Two halves shut round a 9 g servo to form a panning fork for a distance sensor; this is the right one, 20,000 a year. Take the pan axis and the lower face of the servo's ears as datum, x ahead. The servo's case is 22.6 × 12.2 mm with its middle at x = 5.3; its ears are 32.3 mm long and 2.5 mm thick. The other half's two 1.7 mm tapping screws come across at x = -10.0 and 20.6, 5.0 mm up. The tilt axis is at x = 28.6, 25.6 mm up, and the sensor platform's boss bears 16 mm right of the middle. There a one-armed servo horn must be held from outside: hub 7 mm across, reaching 2.2 mm beyond its 1.5 mm arm, which points backwards. A spring squeezes horn and boss together with 20 N, and panning brings up to 0.18 N m.

The servo has to be held without screws of its own, so the half has a pocket for the case and a slot for the ears. Each is 6.1 mm deep, half the servo's width, and the closing screws trap the ears between the two halves.

From this block, an arm 2.2 mm thick flares out to 16 mm and rises to the tilt axis. Its thickness matches the horn's hub, which then ends flush with the inner face, so the boss bears on hub and arm together. The 20 N squeezes the arm from both sides and does not bend it.

A rim 1.2 mm high follows the horn's outline with 0.2 mm of play and keeps it from turning. Two 1.4 mm holes lie under the horn's arm. Ribs brace the flare where it leaves the block.

ABS is moulded across the car, with a stepped parting. Pocket, pilot holes and arm all open that way, with 0.6° draft on the main walls.

The part in CadQuery (millimetres):

```python
"""Right yoke. The pan axis is the z axis and x looks ahead; the lower face of the servo's ears lies at z = 2.4."""

import math
import cadquery as cq

DRAFT = 0.6  # degrees, on moulded walls
SMALL_SCREW = 1.7
BASE = (37, 33, 3)
HORN_HUB = (7, 4)
SERVO = (22.6, 12.2)
SERVO_EARS = 32.3
SERVO_EAR_T = 2.5
SERVO_ABOVE = 6.8
SERVO_COLLAR = (11.6, 4)
SERVO_OFFSET = 5.3
SPLINE_L = 3.2
HORN_WEB = 1.2
EAR_Z = BASE[2] + HORN_WEB + SPLINE_L + SERVO_COLLAR[1] + SERVO_ABOVE
YOKE_Z, YOKE_L, YOKE_BLOCK, YOKE_FLARE = 13.3, 36, (9.5, 9.3, 11), 14.5  # block: half width, side's height, middle's height
ARM_Y, ARM_T, ARM_R, ARM_KNEE_X = 16, 2.2, 4.8, 14
ARM_WINDOW = [(3.4, 17), (18.3, 17), (18.3, 24.4), (14.4, 24.4)]
PIVOT = (28.6, 28)
YOKE_SCREW, YOKE_RIB_X = (15.3, 7.4), 7.5
YOKE_BACK, YOKE_FRONT = SERVO_OFFSET - YOKE_L / 2, SERVO_OFFSET + YOKE_L / 2


def polar(radius, degrees):
    return radius * math.cos(math.radians(degrees)), radius * math.sin(math.radians(degrees))


def arm_horn_outline(y, grow=0, reach=14):
    """The horn's outline round the pivot, on the XZ plane at the given y."""
    hub = HORN_HUB[0] / 2 + grow
    tip = hub - reach * math.sin(math.radians(6))
    tip_x, tip_y = polar(tip, 96)
    return (
        cq.Workplane("XZ", origin=(PIVOT[0], y, PIVOT[1]))
        .moveTo(*polar(hub, -96))
        .threePointArc((hub, 0), polar(hub, 96))
        .lineTo(tip_x - reach, tip_y)
        .threePointArc((-reach - tip, 0), (tip_x - reach, -tip_y))
        .close()
    )


def yoke_blank():
    """The right half of the yoke, without what makes it right or left. Its joint face lies on y = 0."""
    wide, side, middle = YOKE_BLOCK
    outer, (px, pz) = ARM_Y + ARM_T, PIVOT
    section = [(0, -1), (-wide, -1), (-wide, side), (-outer, YOKE_FLARE), (-outer, 40), (-ARM_Y, 40), (-ARM_Y, YOKE_FLARE + 1.8), (2 - wide, middle + 0.5), (0, middle)]
    outline = (
        cq.Sketch()
        .segment((px, pz + ARM_R), (ARM_KNEE_X, pz + ARM_R))
        .segment((YOKE_BACK, YOKE_FLARE))
        .segment((YOKE_BACK, 0))
        .segment((YOKE_FRONT, 0))
        .segment((YOKE_FRONT, pz - ARM_R))
        .segment((px, pz - ARM_R))
        .arc((px, pz - ARM_R), (px + ARM_R, pz), (px, pz + ARM_R))
        .assemble()
        .vertices("not >X")
        .fillet(2)
    )
    yoke = cq.Workplane("XZ").placeSketch(outline).extrude(outer + 1, taper=DRAFT)
    yoke = yoke.intersect(cq.Workplane("YZ").polyline(section).close().extrude(YOKE_L, both=True))
    for x in (-YOKE_RIB_X, YOKE_RIB_X):
        yoke = yoke.union(
            cq.Workplane("YZ", origin=(SERVO_OFFSET + x, 0, 0))
            .polyline([(0.5 - wide, side - 4.5), (0.5 - wide, side + 2), (-wide - 3, side + 2.2)])
            .close()
            .extrude(0.5, both=True)
        )
    window = cq.Sketch().polygon([*ARM_WINDOW, ARM_WINDOW[0]]).vertices().fillet(0.5)
    yoke = yoke.cut(cq.Workplane("XZ", origin=(0, -outer, 0)).placeSketch(window).extrude(-ARM_T, taper=DRAFT))
    # room for the servo's case and ears
    case = (
        cq.Workplane("XZ")
        .center(SERVO_OFFSET, middle / 2)
        .rect(SERVO[0] + 0.4, middle + 4)
        .extrude(SERVO[1] / 2, taper=DRAFT)
    )
    ears = (
        cq.Workplane("XZ")
        .center(SERVO_OFFSET, EAR_Z - YOKE_Z - SERVO_EAR_T / 2)
        .rect(SERVO_EARS + 0.6, SERVO_EAR_T + 0.2)
        .extrude(SERVO[1] / 2, taper=DRAFT)
    )
    return yoke.cut(case).cut(ears)


YOKE_SCREWS = [(SERVO_OFFSET + side * YOKE_SCREW[0], YOKE_SCREW[1]) for side in (1, -1)]


def make_right_yoke():
    outer = ARM_Y + ARM_T
    yoke = yoke_blank()
    # rim round the horn
    yoke = yoke.union(arm_horn_outline(-outer, 1.1).extrude(1.2, taper=DRAFT))
    yoke = yoke.cut(arm_horn_outline(-outer - 1.2, 0.2).extrude(-1.2, taper=DRAFT))
    hub = cq.Solid.makeCone(
        HORN_HUB[0] / 2 + 0.07,
        HORN_HUB[0] / 2 + 0.1,
        ARM_T,
        cq.Vector(PIVOT[0], -ARM_Y, PIVOT[1]),
        cq.Vector(0, -1, 0),
    )
    yoke = yoke.cut(cq.Workplane(obj=hub))
    yoke = yoke.cut(
        cq.Workplane("XZ", origin=(PIVOT[0], -ARM_Y, PIVOT[1]))
        .pushPoints([(-6.5, 0), (-10.5, 0)])
        .circle(0.7)
        .extrude(ARM_T)
    )
    for x, z in YOKE_SCREWS:
        screw = cq.Solid.makeCone(
            0.43 * SMALL_SCREW, 0.38 * SMALL_SCREW, 7.4, cq.Vector(x, 0, z), cq.Vector(0, -1, 0)
        )
        yoke = yoke.cut(cq.Workplane(obj=screw))
    return yoke


result = make_right_yoke()
```
